Closes a drone's slide-in lithium pack for good, and holds the pack in the aircraft. Datum: middle of the pack's front end, y toward the tail, z = 0 on the case's rim.
- Case: 32.2 mm wide to y 78, then a grip 23.2 mm wide to y 85; walls 0.9 mm.
- Aircraft: ceiling at z 1.2 up to y 70. The tail wall's lower edge is also at z 1.2, its inner face at y 76. The pack must catch there by itself and let go to a thumb at the grip.
- Circuit board: 29.5 × 30 × 1 mm, top z −4.5, rear edge y 31. Hold it down and back.
- Power socket on it: 11 mm wide, top z −0.7, rear y 7; it is pushed rearward at each insertion.
- USB-C plug, 12.35 mm wide, enters through the +x side at y 11; its top lies at z 0.4. Charge lamp: x 0.8, y 15.7.
- Cells: top z −9.2; they may swell.
- 60,000 a year.

This lid covers lithium cells, so it is flame-retardant PC-ABS, injection moulded. The plate is 0.9 mm thick, which leaves 0.3 mm under the aircraft's ceiling. It is welded to the case's rim by ultrasound. Flat on flat, the two would hardly melt and nothing would hold the lid there, so a bead runs under its edge, 0.3 mm high and 0.6 mm wide, along the middle of the 0.9 mm rim. It narrows to 0.1 mm at its tip, where the melting starts, and stops short of the power socket, the USB-C opening and the latch, to keep melt out of them. Even if all its 0.105 mm² of section stayed on the rim, it would lift the plate by only 0.12 mm and leave 0.18 mm under the ceiling.

The latch is part of it: a tongue 20 mm wide and 1.8 mm thick, freed by two slots from y 60. Its barb rides under the tail wall and rises 1.1 mm behind it, with 0.35 mm of play. Beyond the wall a raised, ribbed pad takes the thumb. Two cross ribs, 5 mm deep, stiffen the plate at the tongue's root and still clear the cells by 4 mm. If that root were rigid, letting go would strain the tongue by about 1.1%; force and life are to be tested.

Ribs underneath do the rest. One pair holds the board down, one stands behind its rear edge, and one behind the power socket takes the push of insertion. Short lips locate the lid sideways in the case; lengthwise they leave it free, so the welding jig must set its front end flush with the case's. The edge is cut away for the USB-C plug, and a 1.5 mm hole shows the lamp.

CAD program (FreeCAD, mm):

```python
"""Battery lid, in the aircraft's coordinates: the brief's datum lies at x = 0, y = -21, z = 38.9, and the axes point the same way."""

import math
import FreeCAD as App
import Part
from FreeCAD import Vector

wall = 1.2
shell_wall = 1
play = 0.1  # round a piece that is let into another
deck_under = 40.1
tail_y = 57
tail_lean = 11
pack_half = 16.1
pack_front = -21
pack_top = 39.8
pack_wall = 0.9
bead_w, bead_h = 0.6, 0.3  # under the lid's edge; it melts in the ultrasonic weld
grip_end, grip_ys = 64, (58.9, 60.4, 61.9)  # the ribbed tail stands out of the body, to be pinched
pack_board_size, pack_board_z, socket_size, usb_y = (29.5, 30), 33.4, (11, 7, 3.8), -10
usb_opening, usb_mouth = (12.8, 6.8), 15.1  # takes the 12.35 x 6.5 body of a USB-C plug; the pack is charged out of the aircraft
latch_w = 20
latch_t = 1.8
latch_root = 39
latch_barb = 1.1
latch_play = 0.35
latch_ribs, latch_rib_h = (latch_root - 0.5, latch_root - 10.5), 5  # they stiffen its root: it lets go at about 6 N


def slope(degrees):
    return math.tan(math.radians(degrees))


def oblong(width, height, z, r=0, at=(0, 0)):
    """A rectangular wire centred on at, its corners rounded by r."""
    corners = [(1, -1), (1, 1), (-1, 1), (-1, -1)]
    if not r:
        points = [Vector(at[0] + i * width / 2, at[1] + j * height / 2, z) for i, j in corners]
        return Part.makePolygon(points + points[:1])
    bends = []
    for k, (i, j) in enumerate(corners):
        centre = Vector(at[0] + i * (width / 2 - r), at[1] + j * (height / 2 - r), z)
        angles = [math.radians(90 * k + turn) for turn in (-90, -45, 0)]
        bends.append([centre + Vector(r * math.cos(t), r * math.sin(t), 0) for t in angles])
    edges = []
    for k, (start, middle, end) in enumerate(bends):
        edges.append(Part.Arc(start, middle, end).toShape())
        edges.append(Part.LineSegment(end, bends[(k + 1) % 4][0]).toShape())
    return Part.Wire(edges)


def taper(width, height, start, end, lean, r=0, at=(0, 0)):
    """A drafted extrusion: full size at start, narrower toward end."""
    inset = abs(end - start) * slope(lean)
    far = oblong(width - 2 * inset, height - 2 * inset, end, r - inset if r else 0, at)
    return Part.makeLoft([oblong(width, height, start, r, at), far], True, True)


def across(width, height, start, end, r=0, at=(0, 0)):
    """A straight extrusion of a profile."""
    return Part.Face(oblong(width, height, start, r, at)).extrude(Vector(0, 0, end - start))


def both_sides(width, height, start, end, lean, at):
    return [taper(width, height, start, end, lean, at=(side * at[0], at[1])) for side in (1, -1)]


pack_seam = pack_top - pack_wall
pack_length, pack_r = tail_y - pack_front, 2.2
pack_middle = (0, (pack_front + tail_y) / 2)
pack_board_y = pack_front + pack_wall + 0.15 + pack_board_size[1] / 2
pack_board_top = pack_board_z + 1
latch_y = tail_y - 0.2 - wall - (deck_under + latch_barb - 38) * slope(tail_lean) - latch_play
latch_end = grip_end - pack_wall - 0.6
charge_lamp = (0.8, -0.4)  # on the board

socket_back, board_back = pack_front + socket_size[1] + 0.05, pack_board_y + pack_board_size[1] / 2 + play
under, barb, key = pack_top - latch_t, deck_under + latch_barb, pack_top + 1.2

lid = across(2 * pack_half, pack_length, pack_seam, pack_top, pack_r, pack_middle)
lid = lid.makeChamfer(0.4, [e for e in lid.Edges if e.CenterOfMass.z > pack_top - 0.001])

# the bead for the weld, along the middle of the case's rim
inset = (pack_wall - bead_w) / 2
bead = taper(2 * (pack_half - inset), pack_length - 2 * inset, pack_seam, pack_seam - bead_h, 40, pack_r - inset, pack_middle)
inset += bead_w
bead = bead.cut(taper(2 * (pack_half - inset), pack_length - 2 * inset, pack_seam, pack_seam - bead_h, -40, pack_r - inset, pack_middle))
socket_x, latch_x = socket_size[0] / 2 + 0.8, latch_w / 2 + 2
gap = Part.makePolygon([
    Vector(socket_x, pack_front - 1, pack_seam - 1),
    Vector(latch_x, tail_y + 1, pack_seam - 1),
    Vector(-latch_x, tail_y + 1, pack_seam - 1),
    Vector(-socket_x, pack_front - 1, pack_seam - 1),
    Vector(socket_x, pack_front - 1, pack_seam - 1),
])
bead = bead.cut(Part.Face(gap).extrude(Vector(0, 0, 1)))  # none over the socket or at the latch
bead = bead.cut(across(4, usb_opening[0] + 1.5, pack_seam - 1, pack_seam, at=(usb_mouth + 2, usb_y)))  # nor at the USB-C plug
lid = lid.fuse(bead).removeSplitter()

pieces = both_sides(pack_wall, 40, pack_seam, pack_seam - 1.2, 2, (pack_half - pack_wall - 0.55, 32))  # lips that locate it sideways; the cells have room to swell
pieces += both_sides(1, 6, pack_seam, pack_board_top + play, 0.5, (13.4, board_back - 3))  # hold the board down
pieces += both_sides(1, 3.5, pack_seam, pack_board_z, 0.5, (13.4, board_back + 1.7))  # stops behind the board
pieces += both_sides(1, 5, pack_seam, pack_board_top + 1.5, 0.5, (3.2, socket_back + 2.5))  # take the plug's push from the socket, and end 1.5 above the board to clear the MOSFETs on it
for y in latch_ribs:
    pieces.append(taper(2 * (pack_half - pack_wall) - 0.4, shell_wall, pack_seam, pack_seam - latch_rib_h, 0.5, at=(0, y)))
lid = lid.multiFuse(pieces).removeSplitter()

for side in (1, -1):
    lid = lid.cut(across(1, 30, pack_seam, pack_top, 0.45, (side * (latch_w + 1) / 2, latch_root + 15)))

profile = [
    (latch_root - 12, pack_seam), (latch_root - 10, under), (latch_end, under), (latch_end, key),
    (tail_y + 1.2, key), (tail_y + 0.6, pack_top), (latch_y, pack_top), (latch_y, barb),
    (latch_y - 0.5, barb), (latch_y - 3.5, pack_top), (latch_root - 12, pack_top),
]
points = [Vector(-latch_w / 2, y, z) for y, z in profile]
latch = Part.Face(Part.makePolygon(points + points[:1])).extrude(Vector(latch_w, 0, 0))
key_edges = [e for e in latch.Edges if abs(e.CenterOfMass.z - key) < 0.001 and abs(e.Length - latch_w) < 0.001]
latch = latch.makeFillet(0.3, key_edges)
lid = lid.fuse(latch).removeSplitter()

grips = [taper(latch_w - 2, 0.8, key, key + 0.4, 10, 0.3, (0, y)) for y in grip_ys]
lid = lid.multiFuse(grips).removeSplitter()

lid = lid.cut(across(4, usb_opening[0] + 2 * play, pack_seam, pack_top, 0.5, (usb_mouth + 2, usb_y)))
lid = lid.cut(Part.makeCylinder(1.5 / 2, pack_top - pack_seam, Vector(charge_lamp[0], pack_board_y + charge_lamp[1], pack_seam)))

result = lid.removeSplitter()
Part.show(result)
```
